The magnet ring of a small outer-rotor motor needs a shell that carries it and closes its magnetic circuit. Lengths are from the rim of the rotor's end plate, toward the motor's mounting arm.

- End plate: a spigot 18.98 mm across and 1 mm long enters the shell; the plate's rim is 20 mm across.
- Magnet ring: 18.96 mm outside, 3 mm long, bonded in next to the spigot. It has 12 poles, with a mean field of about 0.4 T at its 17.2 mm bore.
- The windings reach to 4.6 mm and should be covered.
- The fixed arm begins at 5.25 mm. A step in it comes within 10.3 mm of the axis.
- The outside is visible. Dry outdoor use.
- 1,500 a year.

The shell is the return path for the flux, so it has to be magnetic steel; aluminium would leave the circuit open. 11SMnPb30 turns cleanly from tube in one chucking, which keeps the bore round and true to the end face.

A single 19 mm bore takes both spigot and magnet, with a few hundredths left for adhesive. The outside is 20 mm, flush with the end plate and 0.3 mm clear of the arm's step. That leaves a 0.5 mm wall. Half a pole's flux passes along it: 0.4 T × 2.25 / 0.5 = 1.8 T, close to saturation. It is the price of the tight room, and the torque is to be tested.

The length is 4.9 mm: 0.3 mm past the windings and 0.35 mm short of the arm. Small chamfers break the outer edges. Paint on the outside stops rust.

The model, in build123d:

```python
"""Rotor can."""

from build123d import *

DRUM_D = 20
SEAM = 0.15  # chamfer at the drum's seams
CAN_L = 4.9
CAN_BORE = 19


def section(*corners):
    """The half section of a round piece, as (diameter, z)."""
    with BuildSketch(Plane.XZ, mode=Mode.PRIVATE) as sketch:
        with BuildLine():
            Polyline([(d / 2, z) for d, z in corners], close=True)
        make_face()
    return sketch.sketch


with BuildPart() as can:
    revolve(section((CAN_BORE, 0), (DRUM_D - 2 * SEAM, 0), (DRUM_D, SEAM), (DRUM_D, CAN_L - SEAM), (DRUM_D - 2 * SEAM, CAN_L), (CAN_BORE, CAN_L)), axis=Axis.Z)

result = can.part
```
